- Four of these tie a robot's two tower posts together and back its front and rear covers: 400 a year.
- Datum: midway between the posts, at the height of the cover screws.
- Posts: x ±80 to ±110, 60 deep, with M5 threads front and rear at x ±95, 26 below the datum. The depth of post and sheet varies slightly.
- Front cover: inner face 171 ahead, one M4 screw at x 0, on the third tie from below only. Rear cover: inner face 141 behind, M4 at x ±70.
- Antennas stand outside x ±110.
- A cable bundle rises in the middle, through a rubber comb 64 wide and 76 deep. Other leads and cooling air pass ahead of it and behind. On the lower three ties, the rear cover's own leads also run up its inner face, at x 88 to 108 and up to 11 off it.
- The top one also carries a camera bracket (M4 at x ±22, 143 ahead) on a seat 12 below the datum, and a USB hub (M4 at x ±50, 121 behind).
- Load: an 80 N push on either cover.

All four places differ only in what is screwed on, so one piece has every hole, and each place leaves empty those it doesn't need. It is laser cut and folded from 1.9 mm 5052, with no paint as it is hidden.

The plate lies 14 mm below the cover screws. Flanges 170 wide turn up at front and rear to meet the covers, with clinch nuts behind. Four tabs turn down onto the posts' front and rear faces. The front tabs locate. The rear ones stand 0.3 mm off and are drawn in by their screws, so a slightly deep post still fits.

The sides stop at x ±109, just inside the antennas. Three large windows let cables and air through. The bars between them are 16 mm wide and give the comb something to be glued to.

The model, in CadQuery:

```python
"""Bulkhead. Ties the uprights together and backs the folded panels. The top one also carries the cameras and their hub.

z = 0 is the plate's underside, 14 below the datum; -y is ahead.
"""

import cadquery as cq

ALU = 1.9
ALU_R = 2
CLEAR = {3: 3.4, 4: 4.5, 5: 5.5, 6: 6.6, 8: 9, 10: 10.5}
CLINCH_HOLE = {4: 5.4, 5: 6.4}
TOWER_Y = -15
HALF_DEPTH = 158
FRONT_Y, REAR_Y = TOWER_Y - HALF_DEPTH, TOWER_Y + HALF_DEPTH
MAST_SCREW = (22, -143)
UPRIGHT_X = 95
UPRIGHT_D = 60
TAB_H, TAB_W, TAB_SCREW, TAB_PLAY = 28, 28, 14, 0.3  # the front tabs locate, and the rear ones are drawn in by their screws
TAB_YS = {-1: -UPRIGHT_D / 2, 1: UPRIGHT_D / 2 + TAB_PLAY}
BULKHEAD_FLANGE_W, REAR_SCREW_X = 170, 70
BULKHEAD_WINDOWS = [(140, -122, -40), (132, -24, 24), (140, 40, 104)]  # width, from y, to y
HUB_Y = 121
HUB_SCREW_X = 50
SIDES = (1, -1)


def both(half):
    """A whole outline from its half at +x."""
    return [*half, *[(-x, y) for x, y in reversed(half)]]


def add_flange(body, corner, out, rise, width, height, t=ALU, r=ALU_R):
    """Adds a square flange, with round-ended reliefs, to the body. corner: the middle of its outer corner line."""
    face = cq.Plane(origin=corner, xDir=out, normal=rise)
    notch = cq.Workplane(face).rect(2 * (r + t), width + 2 * t).extrude(t)
    reliefs = (
        cq.Workplane(face)
        .pushPoints([(0, (width + t) / 2), (0, -(width + t) / 2)])
        .slot2D(2 * (r + 2.5 * t), t)
        .extrude(t)
    )
    across = cq.Plane(origin=corner, xDir=out, normal=cq.Vector(*out).cross(cq.Vector(*rise)))
    flange = (
        cq.Workplane(across)
        .moveTo(-r - 2 * t, 0)
        .lineTo(-r - t, 0)
        .tangentArcPoint((0, r + t), relative=False)
        .lineTo(0, height)
        .lineTo(-t, height)
        .lineTo(-t, r + t)
        .tangentArcPoint((-r - t, t), relative=False)
        .lineTo(-r - 2 * t, t)
        .close()
        .extrude(width / 2, both=True)
    )
    return body.cut(notch).cut(reliefs).union(flange)


def add_holes(body, d, points, reach=6):
    """Adds holes along y through the one wall that each point lies on."""
    for p in points:
        body = body.cut(cq.Workplane("XZ", origin=p).circle(d / 2).extrude(reach, both=True))
    return body


front, rear, side, root = FRONT_Y + ALU, REAR_Y - ALU, UPRIGHT_X + TAB_W / 2, UPRIGHT_X - TAB_W / 2 - ALU
end = BULKHEAD_FLANGE_W / 2

bulkhead = (
    cq.Workplane("XY")
    .polyline(both([(end, front), (end, front + 10), (side, front + 60), (side, TAB_YS[-1]), (root, TAB_YS[-1]),
                    (root, TAB_YS[1]), (side, TAB_YS[1]), (side, rear - 60), (end, rear - 10), (end, rear)]))
    .close()
    .extrude(ALU)
)
for width, y0, y1 in BULKHEAD_WINDOWS:
    window = cq.Workplane("XY").box(width, y1 - y0, ALU, centered=(True, True, False)).edges("|Z").fillet(6)
    bulkhead = bulkhead.cut(window.translate((0, (y0 + y1) / 2, 0)))
bulkhead = bulkhead.cut(
    cq.Workplane("XY")
    .pushPoints(both([MAST_SCREW, (HUB_SCREW_X, HUB_Y)]))
    .circle(CLINCH_HOLE[4] / 2)
    .extrude(ALU)
)

bulkhead = add_flange(bulkhead, (0, front, 0), (0, -1, 0), (0, 0, 1), BULKHEAD_FLANGE_W, TAB_H)
bulkhead = add_flange(bulkhead, (0, rear, 0), (0, 1, 0), (0, 0, 1), BULKHEAD_FLANGE_W, TAB_H)
bulkhead = add_holes(bulkhead, CLINCH_HOLE[4],
                     [(0, front, TAB_SCREW), *[(s * REAR_SCREW_X, rear, TAB_SCREW) for s in SIDES]])
for s in SIDES:
    for k, y in TAB_YS.items():
        bulkhead = add_flange(bulkhead, (s * UPRIGHT_X, y, ALU), (0, -k, 0), (0, 0, -1), TAB_W, TAB_H - 2)
        bulkhead = add_holes(bulkhead, CLEAR[5], [(s * UPRIGHT_X, y, ALU - TAB_SCREW)])

result = bulkhead
```
